Heavy drawers, and the doors they roll out on, run on steel wheels, each on a stub axle fixed in a hollow steel section. The datum is the outer face of that section, which is 60 mm wide with a 25 mm hole through both walls. The wheel is 39 mm wide and turns on two ball bearings of 25 mm bore; it has to stay clear of the section and come off for replacement. The worst wheel carries 16.6 kN at its middle, mostly standing still or rolling at walking pace. Each rack has 24 drawer wheels and 2 door wheels, all to take the same axle: 1,560 a year.

The bearings fix the diameter at 25 mm, so the lever must be short. A Ø32 collar only 4 mm thick holds the wheel off the section. The load then acts 23.8 mm out: 16.6 kN x 23.8 mm = 395 N m, or 261 MPa in the Ø24.9 shank at the wall. S355 bears that with about a third in hand, and welds without preheating, which a harder shaft steel wouldn't.

The drawer wheels limit the collar's diameter. The inner rings of their bearings are Ø33 and lie flush with the wheel's face. The flat of a Ø35 collar would reach Ø34 and rub 0.5 mm deep on the part that turns. At Ø32 the flat is Ø31 and touches the inner ring alone.

The shank is 66 mm long. It passes through both walls and stands out 6 mm for a weld at the back, so the two walls share the moment.

The Ø24.96 journal lets the bearings slide on by hand. A groove for a standard 25 mm circlip leaves the wheel 0.5 mm of end play. At 1,560 a year the whole piece, groove included, is turned from bar on a CNC lathe.

CAD program (build123d, mm):

```python
"""Wheel axle."""

from collections import namedtuple
from build123d import *

Tube = namedtuple("Tube", "w h wall")
EDGE = 0.5  # chamfer of turned edges, and of cut edges that a hand meets
FIT = 0.04  # taken off a spigot
PIN_D = 25
CLIP_GROOVE = 23.9
DEEP = Tube(60, 140, 3)
AXLE_COLLAR = 4
WHEEL_AXLE = [(PIN_D - 0.1, -DEEP.w - 6, 0), (32, 0, AXLE_COLLAR), (PIN_D - FIT, AXLE_COLLAR, 43.5), (CLIP_GROOVE, 43.5, 44.8), (PIN_D - FIT, 44.8, 49)]  # the collar touches only the bearing's inner ring, 33 across


def spun(points, mode=Mode.ADD):
    """Revolves (radius, z) points about Z."""
    with BuildSketch(Plane.XZ) as section:
        Polygon(*points, align=None)
    revolve(section.sketch, Axis.Z, mode=mode)


def contour(steps, side=1):
    """(radius, z) points of (diameter, from, to) steps, the standing corners chamfered. side is -1 for a bore."""
    points = []
    for k, (d, z0, z1) in enumerate(steps):
        for z, way, other in ((z0, 1, k - 1), (z1, -1, k + 1)):
            stands = not 0 <= other < len(steps) or side * (d - steps[other][0]) >= 4.5 * EDGE
            points += [(d / 2 - side * EDGE, z), (d / 2, z + way * EDGE)][::way] if stands else [(d / 2, z)]
    return points


def turned(outside, inside=None):
    bore = contour(inside, -1) if inside else [(0, outside[0][1]), (0, outside[-1][2])]
    spun(contour(outside) + bore[::-1])


with BuildPart() as p:
    turned(WHEEL_AXLE)

result = p.part
```
